The front of a floor-standing autoclave's cabinet, holding what the user sees and reaches. Datum: x = 0 at the panel's middle, y = 0 on its outer face, z = 0 on the floor.

- Side panels: inner faces at x = ±265. Their screws (4.2 mm tapping) sit 14 mm behind the outer face at z = 94, 500 and 900; the lowest pass on into the base, at x = ±264.
- Deck: its underside is at z = 949 and needs support. Lower edge at z = 85.
- Lever bezel: seat 149.5 x 49.5 at (-46, 898). Bottle bezel: seat 119.5 x 187.5 at (196, 255). Their snaps grip 1.3 mm, paint included.
- Gauge: 60 mm case at (208, 810).
- Optional printer: opening 96 x 112 at (208, 693); its blanking plate is held by M4 at 65 mm above and below the centre.
- Earth connection, M4, inside at z = 450.
- Splashes, ethanol; 1,500 a year.

The bezels' snaps settle the thickness: 1 mm sheet plus paint fits their 1.3 mm. DC01 steel is cheap and takes powder coating well. With four openings of different shapes, laser cutting and bending needs no special tool at this volume.

Both sides turn back 26 mm, which stiffens the sheet and gives the side panels something to screw to. The holes at z = 94 are 4.5 mm, since those screws pass through into the base. The ones above are 3.2 mm and take the thread themselves. Along the top a lip 15 mm deep carries the deck at z = 949.

The bezel openings are 0.2 mm larger than their seats, so the bezels centre themselves. The gauge's hole is 60.5 mm. The bottle's opening comes within 10 mm of the panel's side and still leaves a flat strip beside the bend.

Holes of 4 mm take studs for the blanking plate, and one in the right return takes the earth stud.

CAD program (OpenSCAD, mm):

```openscad
// Front panel.

$fn = 96;

WIDTH = 532;
CENTRE_X = 46;
HEM_Z = 85;
DECK_Z = 950;
SHEET = 1;
PANEL_TOP = DECK_Z - 3 * SHEET;
RETURN = 26;
LIP = 15;
SEAM_INSET = 14;
SEAM_ZS = [94, 500, 900];  // side screws
PILOT = 3.2;
CLEAR_4 = 4.5;
ROOT_R = 1.25;
SLOT_Z = 898;
SLOT_W = 142;
SLOT_H = 42;
BEZEL_WALL = 2.5;
BEZEL_RIM = BEZEL_WALL + ROOT_R;
GAUGE_X = 254;
GAUGE_Z = 810;
GAUGE_D = 60;
BLANK_Z = 693;
BLANK_W = 96;
BLANK_H = 112;
BLANK_STUD = 65;
BAY_X = 242;
BAY_Z = 255;
BAY_W = 112;
BAY_H = 180;
PANEL_EARTH_Z = 450;

half = WIDTH / 2 - SHEET;
fit = 2 * BEZEL_RIM + 0.2;
eps = 0.01;

module panel_shape(width, height, radius, centre = [0, 0]) {
    translate(centre)
        offset(r = radius)
            square([width - 2 * radius, height - 2 * radius], center = true);
}

// A rectangle with its corner at the origin rounded.
module corner(width, height, radius) {
    hull() {
        translate([radius, radius]) circle(radius);
        translate([radius, 0]) square([width - radius, height]);
        translate([0, radius]) square([width, height - radius]);
    }
}

// Sheet with one square bend at the origin; the inner radius is SHEET.
module folded(width, height) {
    difference() {
        corner(width, height, 2 * SHEET);
        translate([SHEET, SHEET]) corner(width, height, SHEET);
    }
}

// A hole along x, from x = start.
module side_hole(d, start, depth, z) {
    translate([start, SEAM_INSET, z])
        rotate([0, 90, 0])
            cylinder(d = d, h = depth);
}

// The outer face is y = 0, with returns for the side screws and a lip under the deck.
module end_panel() {
    difference() {
        union() {
            translate([0, 0, HEM_Z])
                linear_extrude(PANEL_TOP - HEM_Z)
                    for (side = [0, 1])
                        mirror([side, 0])
                            translate([-half, 0]) folded(half + 1, RETURN);

            translate([30 - WIDTH / 2, 0, 0])
                rotate([90, 0, 90])
                    linear_extrude(WIDTH - 60)
                        translate([0, DECK_Z - SHEET])
                            mirror([0, 1])
                                folded(LIP, DECK_Z - SHEET - (PANEL_TOP - 5));
        }
        side_hole(CLEAR_4, -WIDTH / 2, WIDTH, SEAM_ZS[0]);
        for (i = [1, 2])
            side_hole(PILOT, -WIDTH / 2, WIDTH, SEAM_ZS[i]);
        side_hole(4, half - SHEET - eps, SHEET + 2 * eps, PANEL_EARTH_Z);
    }
}

module openings() {
    panel_shape(SLOT_W + fit, SLOT_H + fit, 4, [-CENTRE_X, SLOT_Z]);
    panel_shape(BAY_W + fit, BAY_H + fit, 13, [BAY_X - CENTRE_X, BAY_Z]);
    panel_shape(BLANK_W, BLANK_H, 1, [GAUGE_X - CENTRE_X, BLANK_Z]);
    translate([GAUGE_X - CENTRE_X, GAUGE_Z]) circle(d = GAUGE_D + 0.5);
    for (s = [-1, 1])
        translate([GAUGE_X - CENTRE_X, BLANK_Z + s * BLANK_STUD]) circle(d = 4);
}

difference() {
    end_panel();
    translate([0, SHEET + eps, 0])
        rotate([90, 0, 0])
            linear_extrude(SHEET + 2 * eps)
                openings();
}
```
